Two gripper jaws slide apart along y under a small pneumatic gripper, and this piece guides them; 24 a year. From the gripper's axis and underside, each jaw's slider is 11.8 mm wide with its top at z = -4.8, and runs on 3 mm balls centred at x = ±6.3, z = -7.2, four to a side over 9 mm. Shut, the sliders end at y = ±17.7, and each opens by 5 mm. Long fingers tip each jaw with up to 3.7 N m. Two 5 mm thick levers reach down through the middle and sweep 31.5 mm along y down to z = -4.5, and 33 mm at their tips below that. The body offers M2.5 threads at (±11.8, ±6.5) and 3 mm dowels, standing out 4 mm, at (11.5, 17) and (-11.5, -17). Keep within 31 x 50 mm and above z = -9.7: the gripper's bracket stands against its back and reaches under it.

The tipping moment decides the material. Shared over two rows of four balls, 3.7 N m puts about 185 N on each end ball, which would dent soft steel. The rail is 420 stainless: milled, hardened, then ground in the raceways.

It is a block of 31 x 47 x 9.5 mm with a 13.4 mm channel underneath, which clears the sliders by 0.8 mm a side and 0.3 mm above. Each raceway is a gothic arch of 1.6 mm radius, so one row of balls holds the jaw up, down and sideways. The raceways run straight out of both ends, so a wheel can grind them in one pass.

The levers pass through a slot of 5.6 x 34.8 mm with 2 mm corners. Beyond both ends of the slot, the 4.5 mm roof above the channel ties the two sides together. The screw heads sink into counterbores from below, and the two dowel holes are 3.1 mm, right through.

The part in FreeCAD (millimetres):

```python
"""Rail."""

import math
import FreeCAD as App
import Part
from FreeCAD import Vector

CLEARANCE = {1.6: 1.8, 2.5: 2.9, 4: 4.5, 5: 5.5, 6: 6.6, 8: 9}
GRIP_T = 31
RAIL_L = 47
RAIL_H = 9.5
LEVER_ROOM, LEVER_ROOM_R = (5.6, 34.8, 14), 2  # in body and rail; its corners clear the levers' edges
RAIL_SCREWS = [(x, y) for x in (-11.8, 11.8) for y in (-6.5, 6.5)]  # M2.5
RAIL_COUNTERBORE = (4.9, 2.8)
RAIL_DOWEL = (3, 8)
RAIL_DOWELS = [(11.5, 17), (-11.5, -17)]
CHANNEL_HALF, CHANNEL_Z, RAIL_LINE_Z, RAIL_LINE = 6.7, -4.5, -5.4, (1.2, 0.5)
BALL_D = 3
BALL_X = 6.3
BALL_Z = -7.2
RACE_R, CONTACT_ANGLE, RACE_PRELOAD = 1.6, 45, 0.002  # gothic arches, which each ball touches at four points


def block(length, width, height, x, z):
    """A box centred on x and on the rail's length, with its low side at z."""
    return Part.makeBox(length, width, height, Vector(x - length / 2, -width / 2, z))


def counterbored(size, head, length, x, y):
    """A through hole with its counterbore in the rail's underside."""
    place = Vector(x, y, -RAIL_H)
    hole = Part.makeCylinder(CLEARANCE[size] / 2, length, place)
    return hole.fuse(Part.makeCylinder(head[0] / 2, head[1], place))


def raceway(x, toward):
    """The section of a gothic arch on the side toward of the balls at x: each flank is an arc of its own."""
    reach, angle = RACE_R - BALL_D / 2 + RACE_PRELOAD, math.radians(CONTACT_ANGLE)
    middle = x - toward * reach * math.cos(angle)
    offset = reach * math.sin(angle)
    half = math.sqrt(RACE_R**2 - offset**2)
    left = Vector(middle - half, -RAIL_L / 2, BALL_Z)
    right = Vector(middle + half, -RAIL_L / 2, BALL_Z)
    top = Vector(middle, -RAIL_L / 2, BALL_Z + RACE_R - offset)
    bottom = Vector(middle, -RAIL_L / 2, BALL_Z - RACE_R + offset)
    arcs = [Part.Arc(left, top, right), Part.Arc(right, bottom, left)]
    return Part.Face(Part.Wire([arc.toShape() for arc in arcs]))


part = block(GRIP_T, RAIL_L, RAIL_H, 0, -RAIL_H)
part = part.cut(block(2 * CHANNEL_HALF, RAIL_L, RAIL_H, 0, CHANNEL_Z - RAIL_H))
for x in (-GRIP_T / 2, GRIP_T / 2):
    part = part.cut(block(2 * RAIL_LINE[1], RAIL_L, RAIL_LINE[0], x, RAIL_LINE_Z))

room = block(LEVER_ROOM[0], LEVER_ROOM[1], RAIL_H, 0, -RAIL_H)
corners = [e for e in room.Edges if e.BoundBox.ZLength > RAIL_H / 2]
part = part.cut(room.makeFillet(LEVER_ROOM_R, corners))

for way in (-1, 1):
    part = part.cut(raceway(way * BALL_X, way).extrude(Vector(0, RAIL_L, 0)))
for x, y in RAIL_SCREWS:
    part = part.cut(counterbored(2.5, RAIL_COUNTERBORE, RAIL_H, x, y))
for x, y in RAIL_DOWELS:
    part = part.cut(Part.makeCylinder((RAIL_DOWEL[0] + 0.1) / 2, RAIL_H, Vector(x, y, -RAIL_H)))

result = part.removeSplitter()
Part.show(result)
```
